A hot steel pipe with a tall riser on it runs through our gas abatement cabinet. Two bearers under the sheet floor hold it down: one takes the pipe's fixed foot, the other a saddle in which the pipe slides 1.5 mm as it warms.

Each bearer lies across the cabinet on the base pan, which supports it from end to end, and meets two frame rails whose inner faces are 407 mm apart. The floor rests on the rails and bearers, 25 mm above the pan, and must lie flat. M6 bolts come down through it, 30 mm to each side of the cabinet's centre line. Nuts under the floor leave the bearer 32 mm of width.

Design each for the unit's whole weight limit, 100 kg or 981 N. A knock on the riser tries to roll the pipe, and pulls upward on one bolt. Yearly need: 200.

Weight alone asks little here, because the pan lies under the whole length and the tube's sides pass 981 N straight down. The hard case is a bolt pulling upward on the top wall when the riser is knocked.

I use 25 mm square S235 tube with a 3 mm wall. The top wall spans 19 mm between the sides, and at 3 mm it is eight times as stiff as the same wall at 1.5 mm. The 25 mm height brings it level with the rails, so the floor lies flat, and the width fits within the 32 mm between the nuts.

The tube is sawn square to 407 mm, to butt on both rails for welding, and is powder coated with the frame. Two 9 mm holes, 30 mm from the middle, take M6 rivet nuts, whose 6.5 mm of thread is over twice what the wall could hold. A countersink to 10 mm sinks their heads flush. The holes are symmetrical, so one piece suits both places.

The model, in build123d:

```python
"""Bearer. The origin is the tube's centre: x runs across the cabinet, and the pan's upper face is at z = -12.5."""

from build123d import *

M4 = (4, 0.7)
M6 = (6, 1)
RIVET_NUT = {M4: (6, 7, 8, 4.5), M6: (9, 10, 12, 6.5)}  # hole, countersunk head, length when set, threaded length
LENGTH, HEIGHT = 813, 356
DEPTH = 457
TUBE, TUBE_WALL, BEARER_WALL, TUBE_R, SADDLE_BOLT_Y = 25, 1.5, 3, 3.5, 30
PAN_T = 2.5
END_X = LENGTH / 2
RAIL_X = END_X - TUBE / 2
LOW_Z, MID_Z, HIGH_Z = TUBE / 2, HEIGHT / 2, HEIGHT - TUBE / 2
SILL_Z = PAN_T + TUBE / 2
POST_Z = (SILL_Z + HIGH_Z) / 2
SIDE_SCREW_X = [RAIL_X * k / 3 for k in (-3, -1, 1, 3)]
TOP_SCREW_X = [RAIL_X * k / 2 for k in range(-2, 3)]
END_SCREW_Y = [-170, 0, 170]
FLOOR_UNDER = PAN_T + TUBE
FLOOR_SCREW_X = [-350, 0, 350]
CROSS_LONG = DEPTH - 2 * TUBE
MEMBERS = {  # length, wall, thread of its rivet nuts, their places (x, z) in the -y wall and (x, y) in the top wall
    "Bottom rail": (LENGTH, TUBE_WALL, M4, [(x, LOW_Z - SILL_Z) for x in SIDE_SCREW_X], [(x, 0) for x in FLOOR_SCREW_X]),
    "Bottom cross rail": (CROSS_LONG, TUBE_WALL, M4, [(x, 0) for x in END_SCREW_Y], []),
    "Post": (HEIGHT - TUBE - FLOOR_UNDER, TUBE_WALL, M4, [(MID_Z - POST_Z, 0)], [(MID_Z - POST_Z, 0)]),
    "Top rail": (LENGTH, TUBE_WALL, M4, [(x, 0) for x in SIDE_SCREW_X], [(x, 0) for x in TOP_SCREW_X]),
    "Top cross rail": (CROSS_LONG, TUBE_WALL, M4, [(x, 0) for x in END_SCREW_Y], [(0, 0)]),
    "Bearer": (CROSS_LONG, BEARER_WALL, M6, [], [(side * SADDLE_BOLT_Y, 0) for side in (-1, 1)]),
}
X, Y, Z = Vector(1, 0, 0), Vector(0, 1, 0), Vector(0, 0, 1)
CUT = Mode.SUBTRACT


def at(origin, z_dir=Z, x_dir=None):
    """The place whose own z points along z_dir; unless x_dir says otherwise, its own y is upright."""
    level = Z.cross(z_dir)
    return Plane(origin, x_dir or (level if level.length > 1e-6 else X), z_dir).location


def nut_seats(side, top):
    """Where the rivet nuts of a frame member sit."""
    return [at((x, -TUBE / 2, z), -Y) for x, z in side] + [at((x, y, TUBE / 2)) for x, y in top]


def frame_tube(long, wall, size, side, top):
    """Square tube along x, drilled and countersunk for rivet nuts in its -y wall and its top wall."""
    hole, head = RIVET_NUT[size][:2]
    with BuildPart() as tube:
        with BuildSketch(Plane.YZ):
            RectangleRounded(TUBE, TUBE, TUBE_R)
            RectangleRounded(TUBE - 2 * wall, TUBE - 2 * wall, TUBE_R - wall, mode=CUT)
        extrude(amount=long / 2, both=True)
        with Locations(*nut_seats(side, top)):
            CounterSinkHole(hole / 2, head / 2, wall + 1, 90)
    return tube.part


result = frame_tube(*MEMBERS['Bearer'])
```
